A drone's arm folds down from its hub on this part. Datum: fold axis; x outward, z up.

- It stands between two decks, at z −8.5 and +19.5, and holds them apart. Both have M2.5 screws at x −11.3 and −32.5, y ±10.35.
- The arm ends in two lugs, 16.2 over their outsides and 9.2 between, on a 3.97 pin. A 3 mm catch pin across them, which the latch hooks, lies 6.5 above the axis when the arm is open. Flats on the lugs, 5.5 from the axis, must stop the arm at 5 degrees above level and at 85.5 below.
- Thrust turns the open arm upward with 6.3 N m.
- A 9 wide latch lever swings on a 3 mm dowel, 16 long, at x −18.5, z 0. Its 5 mm spring lies at z 7.5 and pushes outward; 16.5 fitted, its front end at x −17. A tail on the lever needs a rest with its underside at z 4, near x −32.
- A 5 wide horn on the lever hangs down through the lower deck at x −15.4. Three 3 mm leads pass under the fold pin and part to both sides of this horn.
- Outdoor use; 1,800 a year.

Everything here hangs on holes and stop faces that agree with each other, so I mill the part from solid 6061-T6. The pin holes are reamed in line before the channel parts the cheeks.

Two cheeks, 4.3 mm thick, stand 16.4 mm apart and leave the lugs 0.2 mm of play. Their mouth is flared to guide the arm in.

Behind them are two inner webs with faces 5.5 mm from the axis. The same faces stop the arm open and folded, and run down to the lower deck. At the top of the lugs, thrust presses on them with about 6.3 N m / 8 mm = 790 N.

The 9.2 mm gap between the webs guides the latch, and its dowel is pressed into them. A bridge between the rear posts holds the spring in a pocket and gives the tail its rest. Below z −3 the webs are hollowed out for the leads. A 2.5 mm hole in each cheek shows the catch pin when the arm is up, but only to about 2 degrees: the 3 mm pin still fills the hole when it is 0.25 mm off, at 6.5 mm from the axis. Only a pull down on the arm proves that the latch has caught.

The part in CadQuery (millimetres):

```python
"""Hinge bracket."""

import cadquery as cq

LEAD_IN = 0.4
M25 = 2.5
TAP_DEPTH = 6.5  # blind holes for screws 6 long
DOWEL_HOLE = 2.98
PIVOT_Z = 378
HUB_H = 28
HUB_Z = 369.5  # top of the bottom plate; this and PIVOT_Z are heights above the ground, while the part's own z = 0 is the fold axis
BRACKET_W, CHEEK_GAP, WEB_GAP = 25, 16.4, 9.2
BRACKET_LOW = HUB_Z - PIVOT_Z
BRACKET_TOP = BRACKET_LOW + HUB_H
POST_W = 6
FRONT_POST_X, REAR_POST_X = -11.3, -32.5
NOSE_X = FRONT_POST_X + POST_W / 2  # the plates' corner tabs end here too
BAR_LOW, BAR_TOP = 2, 9
CHEEK_R, CHEEK_TOP, BRACKET_FILLET = 6, 12.5, 2.1
STOP = 5.5  # fold axis to the webs' stop faces, which run down to the bottom plate
WEB_BACK, WEB_LOW = -22.5, -3
FUNNEL_X, FUNNEL_R = -7.5, 6.5  # under the webs, where the motor leads part to pass the lower horn
BRIDGE_X, BRIDGE_LOW, BRIDGE_TOP = REAR_POST_X + POST_W / 2, 4, 11.2  # bridge between the rear posts
WELL_L, WELL_R = 7.5, 3.1  # opening between bridge and webs
WELL_X = BRIDGE_X + WELL_L / 2
BRACKET_SCREW_Y = (BRACKET_W + CHEEK_GAP) / 4
SIGHT_D = 2.5  # shows the catch pin when the arm is fully open
PIN_D = 4
PIN_CHAMFER = 0.2
LATCH_X, LATCH_Z = -18.5, 0  # its pivot
CATCH_Z = 6.5  # catch pin above the fold axis, arm open; it is bonded with retaining compound, which leaves the lugs free of hoop stress
SPRING_Z = 7.5
SPRING_SEAT_D = 5.2
SPRING_BACK = -33.5


def mirrored(*points):
    return [(x, side * y) for x, y in points for side in (1, -1)]


def corners(body, points):
    edges = body.edges("|Y")
    return body.newObject([edges.edges(cq.selectors.NearestToPointSelector((x, 0, z))).val() for x, z in points])


BRACKET_SCREWS = mirrored((FRONT_POST_X, BRACKET_SCREW_Y), (REAR_POST_X, BRACKET_SCREW_Y))


def bracket_side():
    """Side plate: two posts, the bar between them and the cheek."""
    a, b, c = REAR_POST_X - POST_W / 2, REAR_POST_X + POST_W / 2, FRONT_POST_X - POST_W / 2
    low, top = BRACKET_LOW, BRACKET_TOP
    side = (
        cq.Workplane("XZ")
        .polyline([(a, low), (b, low), (b, BAR_LOW), (c, BAR_LOW), (c, low), (NOSE_X, low), (NOSE_X, -CHEEK_R), (CHEEK_R, -CHEEK_R),
                   (CHEEK_R, CHEEK_TOP), (NOSE_X, CHEEK_TOP), (NOSE_X, top), (c, top), (c, BAR_TOP), (b, BAR_TOP), (b, top), (a, top)])
        .close()
        .extrude(BRACKET_W / 2, both=True)
    )
    side = corners(side, [(CHEEK_R, -CHEEK_R)]).fillet(CHEEK_R)
    side = corners(side, [(b, BAR_LOW), (c, BAR_LOW), (b, BAR_TOP), (c, BAR_TOP), (NOSE_X, -CHEEK_R), (NOSE_X, CHEEK_TOP), (CHEEK_R, CHEEK_TOP)]).fillet(BRACKET_FILLET)
    return side


def bracket_web():
    """Inner web: carries the latch pin, and stops the arm at both ends of its fold."""
    post = FRONT_POST_X - POST_W / 2
    web = (
        cq.Workplane("XZ")
        .polyline([(BRIDGE_X, BRIDGE_LOW), (WELL_X, BRIDGE_LOW), (WELL_X, BAR_LOW), (WEB_BACK, BAR_LOW), (WEB_BACK, WEB_LOW), (post, WEB_LOW),
                   (post, BRACKET_LOW), (-STOP, BRACKET_LOW), (-STOP, BAR_TOP), (BRIDGE_X, BAR_TOP)])
        .close()
        .extrude(CHEEK_GAP / 2, both=True)
    )
    return corners(web, [(WEB_BACK, WEB_LOW), (WEB_BACK, BAR_LOW)]).fillet(BRACKET_FILLET)


bridge = cq.Workplane(origin=(REAR_POST_X, 0, BRIDGE_LOW)).box(
    POST_W, CHEEK_GAP, BRIDGE_TOP - BRIDGE_LOW, centered=(True, True, False)
)
well = (
    cq.Workplane(origin=(WELL_X, 0, 0))
    .rect(WELL_L, CHEEK_GAP)
    .extrude(HUB_H, both=True)
    .edges("|Z")
    .fillet(WELL_R)
)
funnel = (
    cq.Workplane(origin=(FUNNEL_X - BRACKET_W / 2, 0, WEB_LOW))
    .rect(BRACKET_W, CHEEK_GAP)
    .extrude(BRACKET_LOW - WEB_LOW)
    .edges("|Z")
    .fillet(FUNNEL_R)
)
lead_in = (
    cq.Workplane()
    .polyline(mirrored((CHEEK_R - LEAD_IN, CHEEK_GAP / 2)) + mirrored((CHEEK_R + LEAD_IN, -CHEEK_GAP / 2 - 2 * LEAD_IN)))
    .close()
    .extrude(HUB_H, both=True)
)
pin_holes = (
    cq.Workplane("XZ")
    .circle(PIN_D / 2)
    .pushPoints([(0, CATCH_Z)])
    .circle(SIGHT_D / 2)
    .pushPoints([(LATCH_X, LATCH_Z)])
    .circle(DOWEL_HOLE / 2)
    .extrude(BRACKET_W, both=True)
)
spring_seat = cq.Workplane("YZ", origin=(SPRING_BACK, 0, SPRING_Z)).circle(SPRING_SEAT_D / 2).extrude(POST_W)

bracket = (
    bracket_side()
    .cut(cq.Workplane().box(100, CHEEK_GAP, 100))
    .union(bracket_web())
    .cut(cq.Workplane().box(100, WEB_GAP, 100))
    .union(bridge)
    .cut(well)
    .cut(funnel)
    .cut(lead_in)
    .cut(pin_holes)
)
bracket = (
    bracket.edges("%CIRCLE")
    .edges(cq.selectors.NearestToPointSelector((0, BRACKET_W / 2, 0)))
    .chamfer(PIN_CHAMFER)
    .cut(spring_seat)
)
for z in (BRACKET_LOW, BRACKET_TOP):
    bracket = bracket.cut(
        cq.Workplane(origin=(0, 0, z)).pushPoints(BRACKET_SCREWS).circle(M25 / 2).extrude(TAP_DEPTH, both=True)
    )

result = bracket
```
